- First gear of a servo's reduction: it sits on the motor shaft and drives a plastic wheel.
- Shaft: 1.5 mm plain steel, standing 3.9 mm out of the motor's face. A bearing nose takes up the first 1.0 mm.
- Wheel: 47 teeth, module 0.3, 20° pressure angle, profile shift −0.4, centres 8.4 mm away. Its face lies 2.2 to 3.4 mm from the motor's face. The ratio is 47:9.
- Load: 2.7 mN m with the motor stalled at 6 V. Speed: 13,000 rpm at 4.8 V, a quarter more at 6 V, reversing often.
- Room: a round hollow, 4.4 mm wide at the motor's face and 4.0 mm at the shaft's end.
- Greased, 0 to 50 °C.
- The finest gear cutter to hand is module 0.3; 200,000 pieces a year.

Nine teeth at module 0.3 leave a very small body round a 1.5 mm shaft. Shifting the teeth out by 0.4 matches the wheel and raises the root radius to 1.10 mm, which still leaves only 0.36 mm of wall over the bore. Plastic that thin would creep and let go, so the pinion is free-cutting brass: turned, drilled and reamed from rod, then hobbed.

The bore is 1.48 mm, a 0.02 mm press on the shaft. The thin ring yields a little as it goes on, so the bore is reamed to keep the grip even. A 0.1 mm chamfer at one end leads the shaft in.

The mating face is 1.2 mm wide, but the pinion is 2.6 mm long. The extra length is grip on the shaft. Flush with the shaft's end, it clears the nose by 0.3 mm. The tips are 3.54 mm across, which clears the hollow at its narrow end by more than 0.2 mm all round.

The part in build123d (millimetres):

```python
"""Motor pinion. Reamed, and pressed on the motor's shaft.

Z runs along the shaft, away from the motor; z = 0 is the pinion's chamfered end, 1.3 mm from the motor's face.
"""

from math import acos, cos, pi, radians, sin, tan
from build123d import *

STAGE_1 = (0.3, 9, 47, 20, 0.4)
PINION_L = 2.6
PINION_BORE = 1.48
PINION_MOUTH = 0.1
UP = (Align.CENTER, Align.CENTER, Align.MIN)


def level(z):
    return Plane.XY.offset(z)


def rims(part, z):
    """The edges that lie in the level z."""
    return part.edges().filter_by(lambda e: all(abs((e @ t).Z - z) < 1e-4 for t in (0, 0.4, 1)))


def rings(part, z, *diameters):
    """The circles of these diameters in the level z."""
    return rims(part, z).filter_by(GeomType.CIRCLE).filter_by(lambda e: any(abs(2 * e.radius - d) < 0.02 for d in diameters))


def gear_outline(z, module, count, pressure_angle, shift, thinned):
    """Involute teeth with rounded roots, the first tooth on +X."""
    angle, pitch = radians(pressure_angle), module * count / 2
    base, tip, root = pitch * cos(angle), pitch + module * (1 + shift), pitch - module * (1.25 - shift)
    foot = root + module / 4
    involute = lambda a: tan(a) - a
    half = lambda r: (pi / 2 + 2 * shift * tan(angle) - thinned / module) / count + involute(angle) - involute(acos(min(base / r, 1)))
    polar = lambda r, a: (r * cos(a), r * sin(a))
    radii = [foot + (tip - foot) * k / 5 for k in range(6)]
    with BuildLine() as tooth:
        rising = Spline([polar(r, -half(r)) for r in radii])
        falling = Spline([polar(r, half(r)) for r in reversed(radii)])
        ThreePointArc(rising @ 1, (tip, 0), falling @ 0)
        ThreePointArc(falling @ 1, polar(root, pi / count), polar(foot, 2 * pi / count - half(foot)))
    with BuildSketch(level(z)) as gear:
        make_face([edge.rotate(Axis.Z, 360 * k / count) for k in range(count) for edge in tooth.edges()])
    return gear.sketch


def pinion_outline(z, stage, thinned=0):
    return gear_outline(z, stage[0], stage[1], stage[3], stage[4], thinned)


with BuildPart() as pinion:
    extrude(pinion_outline(0, STAGE_1), PINION_L)
    Cylinder(PINION_BORE / 2, PINION_L, align=UP, mode=Mode.SUBTRACT)
    chamfer(rings(pinion, 0, PINION_BORE), PINION_MOUTH)

result = pinion.part
```
